On our dispensing robot a long channel-shaped cover hides the table's rails and belt. Please design the plate that closes each end of it: two per machine, 600 a year. The front one faces the operator.

Datum: the deck's surface, on the cover's centreline.
- The cover is 118 wide, and its top is 28 above the deck. Its end has M3 threads 54 either side, 23 up.
- An upright bar, 100 long and 25 high, stands on the deck just inside the cover's end, flush with it. It has M3 threads 44 either side, 8 up.

The plate holds the cover to the bar. It carries only the cover's own weight and the knocks of cleaning, indoors.

This plate does two jobs: it closes the opening, and it joins cover to bar. Both have threads facing the same way, so a flat plate with four 3.4 mm holes does it, and no bend is needed.

I cut it by laser from 3 mm 5052 sheet and anodise it. The laser leaves the edges sharp, and the front plate is wiped by hand: before anodising, the edges of the outline are broken by 0.3 mm all round, front and back. 600 a year would not repay a punching tool. The outline follows the cover, 118 wide and up to 28, with corners of 1 mm. The lower edge stays 0.3 above the deck, so that the plate hangs on its screws and never rides on the deck.

The upper holes leave 3.3 mm of metal to the side edges. With the table off, taking out the upper two screws at each end frees the cover, while the plates stay on their bars.

The model, in FreeCAD:

```python
"""Y end plate, drawn lying on its back: y is the height above the deck's surface, and z points out from the cover's end.

Y_COVER_TOP and the second figures of Y_COVER_PORTS and Y_END_SCREWS are heights above the deck's underside, which lies DECK_T lower.
"""

import FreeCAD as App
import Part
from FreeCAD import Vector

CLEARANCE = {3: 3.4, 4: 4.5, 5: 5.5, 6: 6.6, 8: 9}
EDGE_BREAK = 0.3  # on edges that a hand meets
DECK_T = 10
Y_COVER_W = 118
Y_COVER_TOP = 38
Y_COVER_PORTS, Y_END_SCREWS, Y_END_T = (54, 33), (44, 18), 3

Y_END_HOLES = [Vector(x, h - DECK_T, 0) for v, h in (Y_COVER_PORTS, Y_END_SCREWS) for x in (-v, v)]

plate = Part.makeBox(Y_COVER_W, Y_COVER_TOP - DECK_T - 0.3, Y_END_T, Vector(-Y_COVER_W / 2, 0.3, 0))
plate = plate.makeFillet(1, [e for e in plate.Edges if e.BoundBox.ZLength > Y_END_T / 2])
plate = plate.makeChamfer(EDGE_BREAK, [e for e in plate.Edges if e.BoundBox.ZLength < Y_END_T / 2])
plate = plate.cut([Part.makeCylinder(CLEARANCE[3] / 2, Y_END_T, p) for p in Y_END_HOLES])

result = plate
Part.show(result)
```
